Above a 24 kg plug-in power module we need a roof that guides it, stops it when it is drawn, and carries a small cooler. Datum: floor, centreline (right positive), front of the frame.

- Module: sides at x = 15 and 145, top at z = 1177. Its M4 screw meets the front plane at x = 23, z = 1188.
- A spring hook on its top, 20 mm wide at x = 115, rises about 10 mm above it. Pushed home, the hook's front is at y = 342 and its ramp ends at 379. It must catch after 330 mm of travel, under a 250 N pull.
- Fixing faces: a wall at x = 14, uprights at x = 162, a post flange below at y = 584 to 608.
- The switch panel's M4 screw comes at x = 139, z = 1208.
- Cooler: four M4 points, 98 x 90 mm, centred at x = 80, y = 600. Its 60 mm fan, holes 50 mm apart, blows to the rear at z = 1215.
- Free height up to 1297. Yearly need: 2,000.

One folded sheet can do all three jobs. I choose 1.5 mm galvanised steel, punched and folded, with its underside at z = 1179, 2 mm above the module.

At the right the sheet steps down 21 mm at x = 146. The step guides the module's upper edge with 1 mm of play, then runs out to the uprights. At the left a 26 mm upstand is riveted to the wall.

The hook runs in a slot 26 mm wide, from y = 12 to 379. Its front edge is the stop: 342 − 12 = 330 mm. A pull of 250 N on 20 x 1.5 mm of edge presses with 8 MPa.

The front upstand holds the module's screw in a tapped collar, and a taller tab at the right takes the panel's. At the rear a 72 mm wide upstand carries the fan round a 56 mm hole. Four clinched studs hold the cooler.

The part in FreeCAD (millimetres):

```python
"""Bay roof."""

import FreeCAD as App
import Part
from FreeCAD import Vector
from math import radians, tan

DEPTH = 700
T = 1.5
POST = 163.5
LEG = 50
INNER = POST - T
ROOF = 1179
BAY_LEFT, BAY_RIGHT, BAY_BACK, GUIDE = 14, 146, 584, 20
BYPASS_FAN_Y = 692
MODULE_AT = (80, 0, 960)
MODULE_OUT = 330
CATCH_X = 35
CATCH = (20, 0.8)
CATCH_RISE = 13.5
CATCH_RAMP = 20
ROOF_STOP = 12
HOOK_Y = ROOF_STOP + MODULE_OUT
RAMP_Y = HOOK_Y + CATCH_RISE / tan(radians(CATCH_RAMP))
BYPASS_AT = (80, 600, ROOF + T)
BYPASS_FAN = (BYPASS_AT[0], 1215)
CORNERS_Y = (18, 38, DEPTH - 38, DEPTH - 18)
PANEL_SCREW = (139, 1208)
CAPTIVE = (MODULE_AT[0] - 57, MODULE_AT[2] + 228)

X, Y, Z = Vector(1, 0, 0), Vector(0, 1, 0), Vector(0, 0, 1)


def fold(along, line, left):
    """Sheet between a line and its left side; the inside radius is T."""
    sheet = Part.Face(Part.makePolygon(line + left[::-1] + line[:1])).extrude(along)
    inside, outside = [], []
    for b, c, d in zip(line[1:], line[2:], left[1:]):
        turns_left = (c - b).dot(d - b) > 0
        inside.append(d if turns_left else b)
        outside.append(b if turns_left else d)
    for radius, corners in ((T, inside), (2 * T, outside)):
        places = [corner + along * 0.5 for corner in corners]
        edges = [min(sheet.Edges, key=lambda e: e.CenterOfMass.distanceToPoint(p)) for p in places]
        sheet = sheet.makeFillet(radius, edges)
    return sheet


def block(xs, ys, zs):
    size = [b - a for a, b in (xs, ys, zs)]
    return Part.makeBox(*size, Vector(xs[0], ys[0], zs[0]))


def drill(axis, points, d, reach=6):
    return [Part.makeCylinder(d / 2, 2 * reach, Vector(*p) - axis * reach, axis) for p in points]


roof = fold(
    Y * (BYPASS_FAN_Y - 6),
    [Vector(x, 3, z) for x, z in (
        (BAY_LEFT, ROOF + 26), (BAY_LEFT, ROOF), (BAY_RIGHT, ROOF),
        (BAY_RIGHT, ROOF - GUIDE - 1), (INNER - T, ROOF - GUIDE - 1), (INNER - T, ROOF - 48))],
    [Vector(x, 3, z) for x, z in (
        (BAY_LEFT + T, ROOF + 26), (BAY_LEFT + T, ROOF + T), (BAY_RIGHT + T, ROOF + T),
        (BAY_RIGHT + T, ROOF - GUIDE - 1 + T), (INNER, ROOF - GUIDE - 1 + T), (INNER, ROOF - 48))],
)
front = fold(
    X * (BAY_RIGHT - T - BAY_LEFT - 3),
    [Vector(BAY_LEFT + 3, y, z) for y, z in ((0, ROOF + 20), (0, ROOF), (LEG, ROOF))],
    [Vector(BAY_LEFT + 3, y, z) for y, z in ((T, ROOF + 20), (T, ROOF + T), (LEG, ROOF + T))],
)
back = fold(
    X * (2 * 36),
    [Vector(BYPASS_AT[0] - 36, y, z) for y, z in (
        (DEPTH - LEG, ROOF), (BYPASS_FAN_Y, ROOF), (BYPASS_FAN_Y, ROOF + 72))],
    [Vector(BYPASS_AT[0] - 36, y, z) for y, z in (
        (DEPTH - LEG, ROOF + T), (BYPASS_FAN_Y - T, ROOF + T), (BYPASS_FAN_Y - T, ROOF + 72))],
)
roof = roof.multiFuse([
    front,
    block((125, BAY_RIGHT - T), (0, T), (ROOF + 20, ROOF + 38)),
    back,
]).removeSplitter()

# rivets
rivets = (
    drill(X, [(POST, y, ROOF - 36) for y in CORNERS_Y], 4.2)
    + drill(X, [(BAY_LEFT - T, y, ROOF + 14) for y in (30, 330, 670)], 4.2)
    + drill(Z, [(x, BAY_BACK + 14, ROOF + T) for x in (50, 104)], 4.2)
)
roof = roof.cut(rivets)

# the module's catch runs here
catch_x = MODULE_AT[0] + CATCH_X
catch_half = CATCH[0] / 2 + 3
roof = roof.cut(block((catch_x - catch_half, catch_x + catch_half), (ROOF_STOP, round(RAMP_Y)), (ROOF, ROOF + T)))

# bypass studs, fan opening and fan screws
studs = drill(Z, [(BYPASS_AT[0] + x, BYPASS_AT[1] + y, ROOF) for x in (-49, 49) for y in (-45, 45)], 4)
fan_at = (BYPASS_FAN[0], BYPASS_FAN_Y - T, BYPASS_FAN[1])
fan_screws = drill(Y, [(fan_at[0] + x, fan_at[1], fan_at[2] + z) for x in (-25, 25) for z in (-25, 25)], 6)
roof = roof.cut(studs + drill(Y, [fan_at], 56) + fan_screws)

# tapped collars for the panel screw and the module's captive screw
M = 4
COLLAR = min(3, 0.2 * M + 0.4 * T)
screws = (PANEL_SCREW, CAPTIVE)
collars = [Part.makeCylinder((M + T) / 2, COLLAR, Vector(x, T, z), Y) for x, z in screws]
roof = roof.multiFuse(collars).cut(drill(Y, [(x, 0, z) for x, z in screws], M, T + COLLAR))

result = roof.removeSplitter()
Part.show(result)
```
